The upper side rail of a welded machine frame. It ties three legs together and carries one side of a table top and a lifting unit. 100 a year.

Distances run from the rail's front end, which is flush with the front leg.
- Legs, 50 mm square, centred at 25, 572 and 1,375; the rear leg's back is flush with the rail's rear end.
- The table's underside lies 50 mm above the leg tops.
- Cross rails, 50 mm square, meet the inner side at 25 and 572.
- The table has M5 threads above the rail's centre line at 122, 292 and 492, and is screwed on from below. Washers 18 mm across are supplied.
- A bearer plate is welded to the inner side from 597 to 812. It brings up to 600 N and a twist of 300 N m.
- The welded frame may be 3 mm out in any direction.
- Dry indoor air.

The 50 mm between leg tops and table sets the depth, and the legs set the length at 1,400 mm. That points to 50 x 50 box tube in S235, which welds to its neighbours without any preparation beyond a square saw cut.

Twist governs. A closed section with a 5 mm wall takes 300 N m at 300,000 / (2 x 45² x 5) = 15 MPa, and an open channel would be far softer. Bending from 600 N, 132 mm behind the middle leg, adds only about 5 MPa.

Three holes run through both walls for the table screws. They are 11 mm for an M5: 3 mm more all round, so that the table still finds its place on a frame that is 3 mm out. The 18 mm washers cover them. A jig places the holes before welding, as the finished frame is awkward to drill.

The model, in FreeCAD:

```python
"""Sill, the upper side rail. It runs along y from its front end at y = -322, so a distance from that end is y + 322; z = 0 is its mid-height."""

import FreeCAD as App
import Part
from FreeCAD import Vector

DOWN = Vector(0, 0, -1)

FRAME_PLAY = 3
TUBE = 50
TUBE_WALL = 5
LEG_YS = (-297, 250, 1053)
FRAME_FRONT = LEG_YS[0] - TUBE / 2
TABLE_SCREW_YS = (-200, -30, 170)


def rounded_bar(size, radius, length):
    bar = Part.makeBox(size, length, size, Vector(-size / 2, FRAME_FRONT, -size / 2))
    long_edges = [e for e in bar.Edges if abs(e.BoundBox.YLength - length) < 0.01]
    return bar.makeFillet(radius, long_edges)


def oversize(size):
    """For a screw that goes into the welded frame, or through it."""
    return size + 2 * FRAME_PLAY


def make_sill():
    length = LEG_YS[2] - LEG_YS[0] + TUBE
    outside = rounded_bar(TUBE, 1.5 * TUBE_WALL, length)
    inside = rounded_bar(TUBE - 2 * TUBE_WALL, 0.5 * TUBE_WALL, length)
    holes = [Part.makeCylinder(oversize(5) / 2, TUBE, Vector(0, y, TUBE / 2), DOWN) for y in TABLE_SCREW_YS]
    return outside.cut(inside).cut(holes)


result = make_sill()
Part.show(result)
```
